A gripper is built and closed as a unit, then fitted to a robot's tool flange. This piece joins the gripper's base plate to the flange. Distances are from the flange face.

- Flange ISO 9409-1-50-4-M6: 63 across, recess 31.5, four M6 threads on a circle of 50, and a 6 mm pin hole on the same circle at 45° to them.
- Base plate: 32 wide, 6 thick, its near face at 38. Four countersunk M4 screws in a 17 mm square reach 6 into this piece.
- The gripper must go on without being opened. A driver 7 across can only come from the finger side, past the plate's two long edges, in line with two opposite M6 threads.
- The screws must not get lost.
- Load: 3 kg held 103 from the flange, plus the gripper, about 3.5 Nm.
- 2,000 a year.

Nearly every face here is round about the flange's axis, so I turn the piece from 6061 bar and only drill the rest. A disc 63 across and 12 thick lies on the flange, and a 31.46 spigot, 3 long, centres it. From the disc a stem 32 across runs up to the plate at 38.

The slim stem is what lets the gripper go on closed. The two M6 screws stand 25 from the axis, so their 11 mm counterbores clear it by 3.5 and a driver comes straight down past the plate. The heads sink 8 deep, onto 4 mm of metal. They are in place before the gripper is closed, and stay there.

Two screws are enough: 3.5 Nm across their line pulls each with about 55 N. A dowel pressed into a 5.98 hole sets the angle. The stem, with its 14 mm bore, sees about 1 MPa. Four M4 threads, 8 deep, take the plate.

The model, in CadQuery:

```python
"""Hand mount."""

import cadquery as cq

CLEAR = {2.5: 2.9, 3: 3.4, 4: 4.5, 5: 5.5, 6: 6.6, 8: 9}
LEAD = 0.5
PLAY = 0.04
PRESS = 0.02
TOOL_DIA, TOOL_CIRCLE, TOOL_RECESS, TOOL_PIN = 63, 50, 31.5, 6  # ISO 9409-1-A50
MOUNT_THICK, STEM_DIA, STEM_SCREWS = 12, 32, 17
MOUNT_SEAT = 4
PLATE_TOP = 38

flange = cq.Workplane("XY").circle(TOOL_DIA / 2).extrude(MOUNT_THICK).edges("%CIRCLE").chamfer(LEAD)
stem = cq.Workplane("XY", origin=(0, 0, MOUNT_THICK)).circle(STEM_DIA / 2).extrude(PLATE_TOP - MOUNT_THICK)
spigot = cq.Workplane("XY").circle((TOOL_RECESS - PLAY) / 2).extrude(-3)

blank = (
    flange.union(stem)
    .union(spigot)
    .faces(">Z")
    .workplane()
    .hole(14)
    .faces("<Z or >Z")
    .edges()
    .chamfer(LEAD)
)

result = (
    blank.copyWorkplane(cq.Workplane("XY", origin=(0, 0, MOUNT_THICK)))
    .polarArray(TOOL_CIRCLE / 2, 0, 360, 2)
    .cboreHole(CLEAR[6], 11, MOUNT_THICK - MOUNT_SEAT)
    .copyWorkplane(cq.Workplane("XY", origin=(0, 0, MOUNT_THICK)))
    .polarArray(TOOL_CIRCLE / 2, 45, 360, 1)
    .hole(TOOL_PIN - PRESS)
    .copyWorkplane(cq.Workplane("XY", origin=(0, 0, PLATE_TOP)))
    .rarray(STEM_SCREWS, STEM_SCREWS, 2, 2)
    .hole(4, 8)
)
```
